Two identical discs, half a turn apart on a double eccentric, reduce 2,000 rpm by 11:1. Design the disc.
- It rolls inside twelve fixed rollers, 16 mm across, on a 150 mm circle.
- The eccentric has a 3 mm throw. Its bearing rollers, in a row 11 mm wide, run directly in the disc on a 58 mm track and push with at least 4.75 kN at peak.
- Eight output rollers, 18.94 mm across on a 93 mm circle, take off the slow turning: 141 N m per disc at peak.
- Both discs and a 5.8 mm spacer share 30.8 mm of axial room.
- Output backlash must stay under half a degree.
- An assembler must be able to set the two discs half a turn apart.
- Lubrication is by grease. The shop can't grind a cycloid.
- Yearly need: 4,000.

Eleven lobes against twelve rollers give the ratio. The flank follows the path of a roller's centre, one roller radius and 0.06 mm inside it. That relief covers a milled flank's error after hardening, and costs about 12 arcmin of backlash (0.12 mm on a 33 mm arm).

Since the bore is itself a bearing track, the disc is 100Cr6 at about 60 HRC. A forged ring is milled to the lobes and hardened in a press quench. Then faces, bore and roller holes are ground.

The output holes are 25 mm: the roller, twice the throw, and 0.06 mm of play. They leave about 5 mm of metal to the bore and to the lobe roots. At 12 mm thick the disc covers the 11 mm roller row, and two of them fit the room with 1 mm of end play.

Only one lobe lies in line with a hole. It carries a conical mark on both faces for setting the discs.

The part in CadQuery (millimetres):

```python
"""Cycloid disc. The two discs go in with their timing marks half a turn apart."""

import math
import cadquery as cq

RING_PINS = 12
RING_PIN_CIRCLE = 150
RING_ROLLER_D = 16
LOBES = RING_PINS - 1
ECCENTRICITY = 3
LOBE_RELIEF = 0.06  # the shop can't grind a cycloid, so the flank is finish-milled, less its growth in the press quench
MARK_D, MARK_R = 2, 65  # timing mark, on both faces of the one lobe that is in line with a hole
DISC_T = 12
DISC_BORE = 58
OUTPUT_PINS = 8
OUTPUT_PIN_CIRCLE = 93
DISC_HOLE_D = 25


def polar(radius, angle):
    return radius * math.cos(math.radians(angle)), radius * math.sin(math.radians(angle))


def lobe_point(angle):
    """The disc's flank: one roller radius and the relief inside the path of a ring pin's centre."""
    centre = cq.Vector(*polar(RING_PIN_CIRCLE / 2, angle)) - cq.Vector(*polar(ECCENTRICITY, RING_PINS * angle))
    normal = cq.Vector(*polar(RING_PIN_CIRCLE / 2, angle)) - cq.Vector(*polar(ECCENTRICITY * RING_PINS, RING_PINS * angle))
    return centre - normal.normalized() * (RING_ROLLER_D / 2 + LOBE_RELIEF)


steps = 24 * LOBES
disc = (
    cq.Workplane("XY")
    .spline([lobe_point(360 * k / steps) for k in range(steps)], periodic=True, makeWire=True)
    .pushPoints([(0, 0)])
    .circle(DISC_BORE / 2)
    .polarArray(OUTPUT_PIN_CIRCLE / 2, 0, 360, OUTPUT_PINS)
    .circle(DISC_HOLE_D / 2)
    .extrude(DISC_T)
)

# both ends of the bore
disc = disc.edges("%CIRCLE").edges(cq.selectors.RadiusNthSelector(-1)).chamfer(0.4)

for z, inward in ((0, 1), (DISC_T, -1)):
    mark = cq.Solid.makeCone(MARK_D / 2, 0, MARK_D / 2, cq.Vector(-MARK_R, 0, z), cq.Vector(0, 0, inward))
    disc = disc.cut(cq.Workplane(obj=mark))

result = disc
```
